A small servo hangs from an aircraft frame by its upper housing part, 2,000 a year, in spray and from -40 to 70 °C. Measured from the servo's underside and middle, the part sits on a case of 28.6 x 13 mm at z 21.1, fits over its round-ended spigot of 25.76 x 11.36 mm, 0.6 mm high, and takes four M1.6 screws from below at x ±12.8, y ±5; its tabs bear upward on the frame at z 24.0, with 4.3 mm holes 35.6 mm apart, open outward by 2.7 mm slots. Inside it holds a 10 x 2.5 mm shaft bearing (x -7.2, lower face z 30.8, up to 89 N), a 6 x 0.8 mm O-ring on the 6 mm shaft, and two 2.5 mm gear bushes seated at z 30.8, x -0.15 and 6.3; gears up to 10.9 mm across turn below, none higher than z 25.6 beyond x 10, and a rotating horn starts at z 35.4.

Bearing and tabs belong in one piece, so that most of the horn's pull goes from the bearing into the frame without crossing a seam. I mill it from 6061-T6. The second set-up cuts the bearing seat, seal pocket, both bush seats and the room that centres the cover on the case, so they agree with one another.

The gear room is 11.4 mm wide, which leaves 0.8 mm walls and 0.27 mm beside the largest gear. The bearing is pressed into a seat 0.01 mm under size, partly inside a 12 mm boss. Above it, a pocket of 7.35 mm squeezes the O-ring by 15 %. The crown ends at z 34.7, 0.7 mm below the horn.

Beyond x = 10 the gears are low, so the ceiling drops to 28.5, and from x = 11 the outside steps down by 3.1 mm. The tabs are 1.6 mm thick. The screw threads are 4.6 mm deep and blind, so no water enters by them.

The model, in CadQuery:

```python
"""Top cover."""

import cadquery as cq

LENGTH, WIDTH, HEIGHT, CORNER_R = 28.6, 13.0, 32.6, 0.9
DECK = 21.1
SEAM_BREAK = 0.1
STEP_X, STEP_Z, STEP_CHAMFER, TOP_CHAMFER = 11.0, 29.5, 1.2, 0.45
TAB_SPAN, TAB_Z, TAB_T, TAB_R, TAB_CHAMFER, TAB_ROOT = 41.2, 22.4, 1.6, 1.0, 0.2, 1.7
MOUNT_PITCH, MOUNT_D, MOUNT_SLOT = 35.6, 4.3, 2.7
OUTPUT_X = -7.2
BOSS_D, BOSS_Z, BOSS_CHAMFER, CROWN_D, CROWN_Z, SHAFT_HOLE_D = 12.0, 34.4, 0.4, 8.5, 34.7, 6.2
BLEND = 0.2  # at the foot of the boss, of the step and of the walls over the tabs
LABEL_X, LABEL_L, LABEL_W, LABEL_R, LABEL_DEPTH = 4.2, 5.7, 10.0, 1.1, 0.2
SCREW_INSET = 1.5
SCREW_D = 1.6
SCREW_PITCH = 0.35
SCREW_PLACES = [(a * (LENGTH / 2 - SCREW_INSET), b * (WIDTH / 2 - SCREW_INSET)) for a, b in ((1, 1), (-1, 1), (-1, -1), (1, -1))]
MODULE = 0.3
FAST_TEETH = 10
WHEEL_TEETH = 33
THIRD_TEETH = 12
OUTPUT_TEETH = 35
ARBOR_X = OUTPUT_X + MODULE * (OUTPUT_TEETH + THIRD_TEETH) / 2  # gears 1 and 3
GEAR2_X = ARBOR_X + MODULE * (WHEEL_TEETH + FAST_TEETH) / 2
LEAD_IN = 0.15
SEAT_PRESS = 0.01
GEAR_PLAY, STACK_PLAY = 0.1, 0.05  # along the arbors: under the cover's bushes, and between gears 1 and 3
BUSH_D = 2.5
BUSH_FLANGE_T = 0.25
BUSH_SEAT_DEPTH = 1.25
THRUST_LAND = 0.1
FAST_WHEEL_W = 1.2
FIRST_PINION_W = 3.1
THIRD_WHEEL_W = 1.7
THIRD_PINION_W = 2.95
GEAR1_Z = DECK + BUSH_FLANGE_T
GEAR3_Z = GEAR1_Z + FAST_WHEEL_W + FIRST_PINION_W + THRUST_LAND + STACK_PLAY
GEAR_TOP = GEAR3_Z + THIRD_WHEEL_W + THIRD_PINION_W
LOW_CEILING, HIGH_CEILING = 28.5, GEAR_TOP + GEAR_PLAY + BUSH_FLANGE_T
UPPER_BEARING = (6.0, 10.0, 2.5)
UPPER_BEARING_Z = HIGH_CEILING
SEAL_POCKET_D = 7.35
SEAL_POCKET_H = 1.0
ROOM_L = 25.8
ROOM_W = 11.4
ROOM_R = 2.1
HIGH_ROOM_X = 10.0
CASE_THREAD_L = 4.6
ON_BASE = (True, True, False)


def level(z, x=0):
    return cq.Workplane("XY", origin=(x, 0, z))


def turned(*points):
    """A round piece about Z from the (diameter, z) points of its half section."""
    return cq.Workplane("XZ").polyline([(d / 2, z) for d, z in points]).close().revolve(360, (0, 0, 0), (0, 1, 0))


def seat(d, mouth, floor, lead=LEAD_IN):
    """A flat-bottomed seat with a lead-in at its mouth."""
    return turned((0, mouth), (d + 2 * lead, mouth), (d, mouth + lead), (d, floor), (0, floor))


def tapped_hole(d, pitch, mouth, depth):
    """A blind thread at its major diameter, with the core hole two pitches deeper."""
    core = d - pitch
    end = mouth + depth + 2 * pitch
    return turned((0, mouth), (d, mouth), (d, mouth + depth), (core, mouth + depth), (core, end), (0, end + 0.18 * core))


def rounded_block(plane, length, width, height, r):
    return plane.box(length, width, height, centered=ON_BASE).edges("|Z").fillet(r)


def body_block(z, height, end=LENGTH / 2):
    return rounded_block(level(z, (end - LENGTH / 2) / 2), LENGTH / 2 + end, WIDTH, height, CORNER_R)


def blended_wall(z, end=LENGTH / 2):
    """The foot of a wall that rises from z, with its blend, cut off at the flanks."""
    foot = level(z - BLEND).box(TAB_SPAN, 2 * WIDTH, BLEND, centered=ON_BASE).union(body_block(z, 2 * BLEND, end))
    corner = foot.faces("|Z").faces(">Z[-2]").val().innerWires()[0].Edges()
    foot = foot.newObject(corner).fillet(BLEND)
    return foot.intersect(level(z).box(TAB_SPAN, WIDTH, 2 * BLEND, centered=ON_BASE))


mounts = [(-MOUNT_PITCH / 2, 0), (MOUNT_PITCH / 2, 0)]
slot_x = (MOUNT_PITCH + TAB_SPAN) / 2
tab_ends = (
    rounded_block(level(TAB_Z), TAB_SPAN, WIDTH, TAB_T, TAB_R)
    .cut(level(TAB_Z).pushPoints(mounts).circle(MOUNT_D / 2).extrude(TAB_T))
    .cut(level(TAB_Z).pushPoints([(-slot_x, 0), (slot_x, 0)]).rect(TAB_SPAN, MOUNT_SLOT).extrude(TAB_T))
    .faces(">Z").edges().chamfer(TAB_CHAMFER)
)
# the tabs' chamfer stops short of the wall
tab_roots = (
    level(TAB_Z).rect(LENGTH + 2 * TAB_ROOT, WIDTH).extrude(TAB_T)
    .cut(level(TAB_Z).pushPoints(mounts).circle(MOUNT_D / 2 + TAB_CHAMFER).extrude(TAB_T))
)

foot_d = BOSS_D + 4 * BLEND
boss = (
    turned((0, HEIGHT - 1), (foot_d, HEIGHT - 1), (foot_d, HEIGHT), (BOSS_D, HEIGHT), (BOSS_D, BOSS_Z - BOSS_CHAMFER),
           (BOSS_D - 2 * BOSS_CHAMFER, BOSS_Z), (CROWN_D, BOSS_Z), (CROWN_D, CROWN_Z - SEAM_BREAK),
           (CROWN_D - 2 * SEAM_BREAK, CROWN_Z), (0, CROWN_Z))
    .edges("%CIRCLE")
    .filter(lambda e: abs(e.Center().z - HEIGHT) < 1e-4 and e.radius() < BOSS_D / 2 + BLEND)
    .fillet(BLEND)
    .intersect(level(0).box(LENGTH, WIDTH - 2 * TOP_CHAMFER, CROWN_Z, centered=ON_BASE))
)

step_foot = blended_wall(STEP_Z, STEP_X).intersect(
    level(0).box(LENGTH, 2 * WIDTH, HEIGHT, centered=(False, True, False))
)

cover = (
    body_block(DECK, STEP_Z - DECK)
    .faces("<Z").edges().chamfer(SEAM_BREAK)
    .cut(cq.Workplane("XZ").center(LENGTH / 2, STEP_Z).polygon(4, 2 * STEP_CHAMFER).extrude(WIDTH, both=True))
    .union(body_block(STEP_Z, HEIGHT - STEP_Z, STEP_X).faces(">Z").edges().chamfer(TOP_CHAMFER))
    .union(tab_ends)
    .union(tab_roots)
    .union(blended_wall(TAB_Z + TAB_T))
    .union(step_foot)
    .union(boss.translate((OUTPUT_X, 0, 0)))
    .cut(rounded_block(level(HEIGHT - LABEL_DEPTH, LABEL_X), LABEL_L, LABEL_W, LABEL_DEPTH, LABEL_R))
)

# gear room, bearing seat, seal pocket, bush seats and threads
cover = cover.cut(level(DECK).slot2D(ROOM_L, ROOM_W).extrude(LOW_CEILING - DECK))
cover = cover.newObject(cover.faces("<Z").val().innerWires()[0].Edges()).chamfer(LEAD_IN)
high_room = (
    level(LOW_CEILING).slot2D(ROOM_L, ROOM_W).extrude(HIGH_CEILING - LOW_CEILING)
    .cut(level(LOW_CEILING, HIGH_ROOM_X).box(ROOM_L, WIDTH, HIGH_CEILING - LOW_CEILING, centered=(False, True, False)))
    .edges("|Z and >X").fillet(ROOM_R)
)
cover = cover.cut(high_room)
seat_top = UPPER_BEARING_Z + UPPER_BEARING[2]
cover = (
    cover.cut(seat(UPPER_BEARING[1] - SEAT_PRESS, HIGH_CEILING, seat_top).translate((OUTPUT_X, 0, 0)))
    .cut(level(seat_top, OUTPUT_X).circle(SEAL_POCKET_D / 2).extrude(SEAL_POCKET_H))
    .cut(level(seat_top, OUTPUT_X).circle(SHAFT_HOLE_D / 2).extrude(CROWN_Z))
)
for x in (ARBOR_X, GEAR2_X):
    cover = cover.cut(seat(BUSH_D, HIGH_CEILING, HIGH_CEILING + BUSH_SEAT_DEPTH).translate((x, 0, 0)))
for x, y in SCREW_PLACES:
    cover = cover.cut(tapped_hole(SCREW_D, SCREW_PITCH, DECK, CASE_THREAD_L).translate((x, y, 0)))

result = cover
```
